A pipe along the edge of a cart's load deck keeps the pallet from sliding off when the cart hits its end buffer. Two supports hold each pipe.

- Datum: on top of the mounting pad, straight below the pipe's axis; y points toward the pallet.
- Pipe: 42.4 mm outside diameter, axis at z = 230, running along x.
- Pad: 110 mm along x, from y = 3 to 79, with two M10 threads at x = ±30, y = 50.
- The pallet pushes the pipe toward −y with 6 kN at each support.
- A gusset 10 mm thick may be welded in at x = 0, up to z = 200 and out to y = 70.
- The fixing bolts must be reachable from above.
- Indoors. 160 a year.

The pallet pushes outward, so the upright stands behind the pipe and the push goes straight into it. The weld only has to keep the pipe in place. A foot folds inward over the pad. One L of 12 mm S235, laser cut and bent to a 22 mm inside radius, does both.

The upright's inner face lies 21.2 mm from the datum, touching the pipe, and it ends 15 mm above the pipe's axis.

Alone it would fail: above the bend 6 kN × 196 mm is 1.2 kN m, and a section of 110 × 12 would see 445 MPa. The gusset takes that part. Above it only 30 mm of lever is left, or 68 MPa.

The foot tips about the pad's edge, 47 mm from the bolts, so each M10 carries about 15 kN. The bolts stand 60 mm apart, with the gusset between them.

The part in OpenSCAD (millimetres):

```openscad
// Guide stay. y = 0 lies under the guide's axis.

$fn = 96;
eps = 0.01;

SIDES = [-1, 1];
CLEAR_10 = 11;  // ISO 273, medium
RAIL_H = 95;
BASE_H = 30;
PACKER_T = 5;
RAIL_Z = BASE_H + PACKER_T;
RAIL_TOP = RAIL_Z + RAIL_H;
WHEEL_D = 300;
AXLE_Z = RAIL_TOP + WHEEL_D / 2;
BLOCK_H = 57.2;
SHIM_T = 1;
TUBE = 100;
PAD_T = 20;
FRAME_Z = AXLE_Z + BLOCK_H + SHIM_T + PAD_T + TUBE / 2;
DECK = FRAME_Z + TUBE / 2;
POST_CAP_T = 12;
GUIDE_D = 42.4;
GUIDE_Z = 800;
STAY_W = 110;
STAY_T = 12;
STAY_R = 22;
STAY_BOLT_Y = 50;
STAY_BOLT_X = 30;

STAY_H = GUIDE_Z - DECK - TUBE - POST_CAP_T;

back = -GUIDE_D / 2 - STAY_T;

// Points of an arc about c, from angle a to angle b.
function arc(c, r, a, b, steps = $fn / 4) =
    [for (i = [0 : steps]) let (w = a + (b - a) * i / steps) c + r * [cos(w), sin(w)]];

// Folded sheet of thickness t with inside radius r: an upright at x = back and a foot on y = 0.
module fold(back, top, front, t, r) {
    bend = [back + t + r, t + r];
    polygon(concat(
        [[back, top]],
        arc(bend, r + t, 180, 270),
        [[front, 0], [front, t]],
        arc(bend, r, 270, 180),
        [[back + t, top]]
    ));
}

difference() {
    rotate([90, 0, 90])
        linear_extrude(STAY_W, center = true)
            fold(back, STAY_H + 15, STAY_BOLT_Y + 25, STAY_T, STAY_R);

    for (s = SIDES)
        translate([s * STAY_BOLT_X, STAY_BOLT_Y, -eps])
            cylinder(d = CLEAR_10, h = STAY_T + 2 * eps);
}
```
